This shaft carries one propeller of a toy quadcopter and the gear that drives it. All heights are from the lower end of the lower bush, upward.

Two oil-filled bronze bushes, bore 2.0 mm, lie at 0 to 3 and 18.4 to 21.4 mm. Below them sits a plastic gear with a hub from -4.8 to -0.2 mm and a 2.14 mm bore. Above them a plastic stem for the propeller starts at 21.8 mm; its bore is 1.74 mm wide and 4.8 mm deep. Gear and stem must not turn on the shaft. The housing's floor is at -6.4 mm, and the rotor floats 0.4 mm down and 0.2 mm up.

It turns at up to 5,900 rpm with 7 N mm, and 0.6 N of lift pulls it upward through the gear's hub. Propellers hit furniture, so it must not bend easily. Gear, then bushes, then stem go on from the top. Yearly need: 400,000.

Everything goes on from the top, so the diameters step down from the lower end: head 3.2 mm, gear seat 2.2, journal 1.95, stem pin 1.8. That sequence suits cold heading, which wastes almost no steel at 400,000 a year.

The head is 0.8 mm thick and lies under the gear's hub. Lift therefore pulls the hub against the bush through a solid shoulder and doesn't rely on the gear's press fit. At its lowest the head still clears the floor by 0.4 mm.

Both seats are knurled and 0.06 mm larger than the plastic bores, so they drive without keys. Torsion in the 1.8 mm pin is only 16 x 7 / (π x 1.8³) = 6 MPa. Knocks matter more, so the boron steel is hardened.

The journal is then ground, which leaves 0.05 mm of clearance in the bushes, and the shaft is nickel plated. It is 32.2 mm long, and its end meets the bottom of the stem's bore, which fixes the float.

The model, in build123d:

```python
"""Rotor shaft, upright along z. Here z = 0 lies 6.4 mm above the lower end of the lower bush."""

from build123d import *

LEAD_IN = 0.3
GEAR_HUB = (-11.2, -6.6)
SHAFT_D, SHAFT_SEAT_D, SHAFT_PIN_D, SHAFT_PIN_LONG, SHAFT_HEAD_D, SHAFT_HEAD_H = 1.95, 2.2, 1.8, 4.8, 3.2, 0.8
STEM_FOOT = 15.4


def shaft_profile():
    """Head under the gear, knurled gear seat, journal, and the knurled pin for the propeller stem."""
    (foot, top), end = GEAR_HUB, STEM_FOOT + SHAFT_PIN_LONG
    head, seat, journal, pin = SHAFT_HEAD_D / 2, SHAFT_SEAT_D / 2, SHAFT_D / 2, SHAFT_PIN_D / 2
    return [(0, foot - SHAFT_HEAD_H), (head - 0.2, foot - SHAFT_HEAD_H), (head, foot - SHAFT_HEAD_H + 0.2), (head, foot), (seat, foot),
            (seat, top - 0.6), (journal, top - 0.2), (journal, STEM_FOOT - 0.1), (pin, STEM_FOOT + 0.15), (pin, end - LEAD_IN), (pin - 0.15, end), (0, end)]


points = shaft_profile()

with BuildPart() as solid:
    with BuildSketch(Plane.XZ) as section:
        with BuildLine():
            Polyline(*(point[:2] for point in points), close=True)
        make_face()
        for r, z, rounding in (point for point in points if len(point) > 2):
            fillet(section.vertices().sort_by_distance((r, z))[0], rounding)
    revolve(axis=Axis.Z)

result = solid.part
```
